- **Job:** motor and encoder wires pass through the hollow drive of a robot's forearm. This part stands still between them and a shaft that spins at up to 3,600 rpm.
- **Datum:** positions along the forearm axis, from the elbow axis.
- **Rear hold:** a steel bracket from −47 to −42 with a reamed 16 mm hole. Part and bracket go in together from the rear.
- **Spinning shaft:** bore 20 mm, from −40 to 194.5. The reducer ahead of it has a wider bore.
- **Front support:** a plain bush of 16.06 mm bore, at 248 to 257, in a neck that turns 180° each way at up to 270°/s. The neck is fitted afterwards, over the part's end.
- **Ends:** bought cable bushes for 14 mm holes push into both.
- **Inside:** loose wires in grease, which twist with the neck.
- **Number:** 150 a year.

Between a 14 mm hole for the cable bushes and a 20 mm spinning bore there are 3 mm a side for wall and air together. I split them evenly: 17 mm outside gives a 1.5 mm wall and a 1.5 mm gap.

Drawn stainless tube has a smooth bore for the wires, does not rust in the grease, and is stiff enough over 300 mm to keep that gap. It is cut to 308 mm, and only its ends are turned.

The rear end is 16.04 mm for a press fit, with a lead-in, and stops at a shoulder against the bracket. The front journal is 15.94 mm, which leaves 0.12 mm in the bush for turning. It runs past the bush on both sides, so the tube can grow lengthwise. The last 2 mm taper, so the neck's bush finds its way on.

The model, in CadQuery:

```python
"""Cable liner."""

import cadquery as cq

NOSE = 228
J4_PLATE_FACE, J4_PLATE = -16, 10
J4_OUTPUT = NOSE + 21
LINER_D, LINER_BORE, LINER_JOURNAL, SHORT_POST, LINER_BRACKET = 17, 14, 16, 16, 5
LINER_SHOULDER = J4_PLATE_FACE - J4_PLATE - SHORT_POST
LINER_BACK, LINER_TIP = LINER_SHOULDER - LINER_BRACKET, J4_OUTPUT + 12

LINER_OUTSIDE = [(LINER_JOURNAL / 2 - 0.3, LINER_BACK), (LINER_JOURNAL / 2 + 0.02, LINER_BACK + 0.8), (LINER_JOURNAL / 2 + 0.02, LINER_SHOULDER), (LINER_D / 2, LINER_SHOULDER),  # pressed into its bracket up to the shoulder
                 (LINER_D / 2, J4_OUTPUT - 3), (LINER_JOURNAL / 2 - 0.03, J4_OUTPUT - 3), (LINER_JOURNAL / 2 - 0.03, LINER_TIP - 2), (LINER_JOURNAL / 2 - 0.7, LINER_TIP)]  # runs and floats in the neck's bush

liner = (
    cq.Workplane("XZ")
    .polyline([(LINER_BORE / 2, LINER_BACK), *LINER_OUTSIDE, (LINER_BORE / 2, LINER_TIP)])
    .close()
    .revolve(360, (0, 0, 0), (0, 1, 0))
)

result = liner
```
